A small ring must seal the screwless caps on a crop sprayer's nozzle. One cap holds the spray tip, the other an anti-drip valve, and the same seal should suit both.

When the cap is locked, 2.55 mm remain between the nozzle body and the flange it holds. The flange is 15 mm across, with a 6 mm bore at the tip. The cap's bore is 15.2 to 15.3 mm. The body's mouth is 10 mm wide at the tip and 11.7 mm at the valve. Through the valve's seal passes a moving plunger of 6.6 mm.

Pressure reaches 3.5 bar, with water-based sprays. Users open the caps by hand to clean the tips, and the seal shouldn't fall out. 80,000 a year.

A flat ring is enough here, since both faces are flat and the cap sets the squeeze. I cut it from 3 mm EPDM sheet with a steel-rule die, which needs no mould. Locked to 2.55 mm it is squeezed by 0.45 mm, or 15%: enough for 3.5 bar, and still light to turn by hand.

The outside is 15.7 mm, 0.4 to 0.5 mm over the cap's bore, to keep the ring in the cap when it is taken off. At 15.4 mm, 0.1 to 0.2 mm over the bore, it would be too small: a steel-rule die holds about ±0.25 mm in this rubber, so a ring could come out at 15.15 mm and drop from the cap. The smallest ring is now 15.45 mm, and still grips the bore where it is widest.

The hole is 11 mm. That clears the 6.6 mm plunger by 2.2 mm all round while the ring is free. Locked, the cap's bore holds the rubber in and it bulges toward the plunger: if all of it goes that way, 1.3 mm is left all round. A 10 mm hole would match the tip's mouth, but leave only 0.5 mm: the die's ±0.25 mm, on outside and hole alike, could use that up, and the plunger could stick. With the 11 mm hole the tightest ring, 15.95 mm outside and 10.75 mm inside, still leaves 0.8 mm, and the tip's flange keeps 2 mm of sealing width. On the valve's wider mouth about 1.6 mm of sealing width is left under the flange, the narrowest place of the two.

The part in build123d (millimetres):

```python
"""Tip seal."""

import math
from build123d import *

TIP_SEAL = (15.7, 11)  # the outside grips the cap's bore, the hole clears the valve's plunger
TIP_SEAL_T = 3


def rectangle(x0, x1, y0, y1, r=0):
    return [(x0, y0, r), (x1, y0, r), (x1, y1, r), (x0, y1, r)]


def sides(points, z=0):
    """The lines and arcs through corners (x, y) or (x, y, radius), in order."""
    spots, corners, edges = [Vector(*p[:2], z) for p in points], [], []
    for k, (p, here) in enumerate(zip(points, spots)):
        back, on = (spots[k - 1] - here).normalized(), (spots[(k + 1) % len(spots)] - here).normalized()
        if len(p) > 2 and p[2]:
            half = math.radians(back.get_angle(on)) / 2
            reach = p[2] / math.tan(half)
            corners.append((here + back * reach, here + (back + on).normalized() * (p[2] / math.sin(half) - p[2]), here + on * reach))
        else:
            corners.append((here,))
    for corner, following in zip(corners, corners[1:] + corners[:1]):
        if len(corner) > 1:
            edges.append(Edge.make_three_point_arc(*corner))
        if (following[0] - corner[-1]).length > 1e-5:
            edges.append(Edge.make_line(corner[-1], following[0]))
    return edges


def outline(points, z=0):
    return Wire(sides(points, z))


def turned(profile, on=Plane.XY, mode=Mode.ADD):
    """Adds a profile of (radius, height) corners, revolved about the plane's z."""
    add(on * Solid.revolve(Plane.XZ * Face(outline(profile)), 360, Axis.Z), mode=mode)


with BuildPart() as seal:
    turned(rectangle(TIP_SEAL[1] / 2, TIP_SEAL[0] / 2, 0, TIP_SEAL_T))

result = seal.part
```
